The cargo bay of a delivery robot needs a soft seal down each side, 600 a year, between the bay's side wall and the inside of a powered door. The wall's front edge is straight and upright; the shut door's inner face lies ahead of that edge by 16 mm at 376 mm above the floor, 14 at 430, 18 at 520, 28 at 760 and 32 at 827, and steps back to 16 between 620 and 650, where a light channel runs across, its flanks sloping out to 616 and 654. Cross seals under the bay floor and on its roof end at the side wall and fill the heights 376 to 380 and 823 to 827, so the ring must close over them. Shutting the door onto one side seal may take 4 N at most.

Force rules here, since the door may spend only 4 N on this seal. A rubber profile would be too stiff, and it would not follow a gap that varies from 14 to 32 mm. A flat lip of soft open-cell polyurethane foam can have any contour, and a steel-rule die cuts it in one stroke.

The lip is 4 mm thick and lies against the outside of the wall, lapping it by 14 mm for the adhesive. Its front edge follows the door's inner face, with a notch for the light channel, and overlaps the shut door by 2 mm measured square to its surface. The door meets the edge and bends it. The channel's flanks slope, so the notch is narrower than the channel: it runs from 617 to 653 mm at its mouth and from 622 to 648 at its bottom, which keeps an overlap of about 1.9 mm on the flanks. A notch from 614 to 656 mm, with its bottom from 620 to 650, would leave only 0.4 mm near 617 and 653, which a die-cut foam edge can lose.

With foam of about 2 kPa, the edge of 4 x 451 mm pushes back with 3.6 N at most. The height runs from 376 to 827 mm, so the lip covers the ends of both cross seals. The blank is flat and has no handed features, so one die serves both sides.

CAD program (OpenSCAD, mm):

```openscad
// Side seal. A foam lip on the side wall of the bay's liner; the door skin shuts against its edge and bends it.
//
// The blank is drawn flat: its X is the robot's fore-and-aft direction, from the robot's centre line with the front negative, and its Y is the height above the floor.
// The wall's front edge lies at X = -158. The functions for the skin keep the robot's own axes: x across, y fore and aft, z up.

$fn = 96;

// Each row: height, half width, front reach, rear reach, front fullness, rear fullness
SKIN = [
    [0, 248, 253, 253, 2, 2],
    [75, 248, 253, 253, 2, 2],
    [160, 246, 251, 251, 2, 2],
    [240, 243, 248, 247, 2, 2],
    [300, 239, 243, 236, 2, 2],
    [340, 234, 237, 223, 2.05, 2.1],
    [430, 216, 223, 200, 2.45, 2.7],
    [520, 195, 215, 188, 3.4, 3.6],
    [635, 183, 209, 178, 4.8, 4.8],
    [760, 190, 205, 171, 5.2, 5.6],
    [870, 200, 204, 167, 5.5, 6.2],
    [960, 204, 204, 165, 5.5, 6.5],
];
BAND_Z = 635;
BAND_DEPTH = 4;
DOOR_T = 3;
DOOR_PROUD = 2.5;
PLATE_T = 5;
BAY_X = 151;
BAY_Z0 = 385;
BAY_Z1 = 820;
LINER_T = 3;
LINER_FRONT = -158;
LINER_X = BAY_X + LINER_T;
ROOF_TOP = BAY_Z1 + LINER_T;
FLOOR_Z = BAY_Z0 - PLATE_T;
SEAL_T = 4;
SEAL_SQUEEZE = 2;
SEAL_LAP = 14;

function rate(k, i) = (SKIN[k + 1][i] - SKIN[k][i]) / (SKIN[k + 1][0] - SKIN[k][0]);

function slope(k, i) =
    k == 0 ? rate(0, i) :
    k == len(SKIN) - 1 ? rate(k - 1, i) :
    let (p = rate(k - 1, i), q = rate(k, i))
    p * q > 0 ? 2 * p * q / (p + q) : 0;

// The row at any height, on curves that never overshoot the given rows.
function skin_row(z) =
    let (
        k = len([for (row = SKIN) if (row[0] <= z) 1]) - 1,
        h = SKIN[k + 1][0] - SKIN[k][0],
        t = (z - SKIN[k][0]) / h
    )
    [for (i = [1:5])
        (1 + 2 * t) * pow(1 - t, 2) * SKIN[k][i]
        + t * pow(1 - t, 2) * h * slope(k, i)
        + t * t * (3 - 2 * t) * SKIN[k + 1][i]
        + t * t * (t - 1) * h * slope(k + 1, i)];

// The point at a bearing from +X and a height, on the surface that lies inset inside the skin.
function skin_point(bearing, z, inset = 0) =
    let (
        row = skin_row(z),
        c = cos(bearing),
        s = sin(bearing),
        reach = s > 0 ? row[2] : row[1],
        n = s > 0 ? row[4] : row[3],
        k = pow(pow(abs(c), n) + pow(abs(s), n), -1 / n),
        point = [row[0] * k * c, reach * k * s, z]
    )
    inset == 0 ? point :
    let (normal = skin_normal(bearing, z), level = [normal[0], normal[1], 0])
    point - level * (inset / (level * level));

function skin_normal(bearing, z) =
    let (
        along = skin_point(bearing + 0.1, z) - skin_point(bearing - 0.1, z),
        upward = skin_point(bearing, z + 1) - skin_point(bearing, z - 1),
        normal = cross(along, upward)
    )
    normal / norm(normal);

// The skin's point at a given x on the front.
function skin_at(z, inset, x, low = 0, high = -180, steps = 22) =
    let (middle = (low + high) / 2, point = skin_point(middle, z, inset))
    steps == 1 ? point :
    point[0] > x ? skin_at(z, inset, x, middle, high, steps - 1) :
    skin_at(z, inset, x, low, middle, steps - 1);

// Heights up the door skin, each with the depth of the light band's channel there.
// The notch is drawn narrower than the channel, so that the lip overlaps the sloping flanks too
function door_stations(z0, z1) = [
    for (z = [z0, 410, 440, 470, 500, 530, 570, BAND_Z - 18]) [z, 0],
    for (s = [-1, 1]) [BAND_Z + s * 13, BAND_DEPTH],
    for (z = [BAND_Z + 18, 700, 760, z1]) [z, 0],
];

// A gap behind the inside of the door skin, to a tenth of a millimetre.
function door_y(x, z, gap) = round(10 * skin_at(z, DOOR_T - DOOR_PROUD + gap, x)[1]) / 10;

low = FLOOR_Z - SEAL_T;
high = ROOF_TOP + SEAL_T;
edge = [for (station = door_stations(low, high))
    [door_y(LINER_X + SEAL_T, station[0], station[1] - SEAL_SQUEEZE), station[0]]];

module seal() {
    linear_extrude(height = SEAL_T)
        polygon(concat(edge, [
            [LINER_FRONT + SEAL_LAP, high],
            [LINER_FRONT + SEAL_LAP, low],
        ]));
}

seal();
```
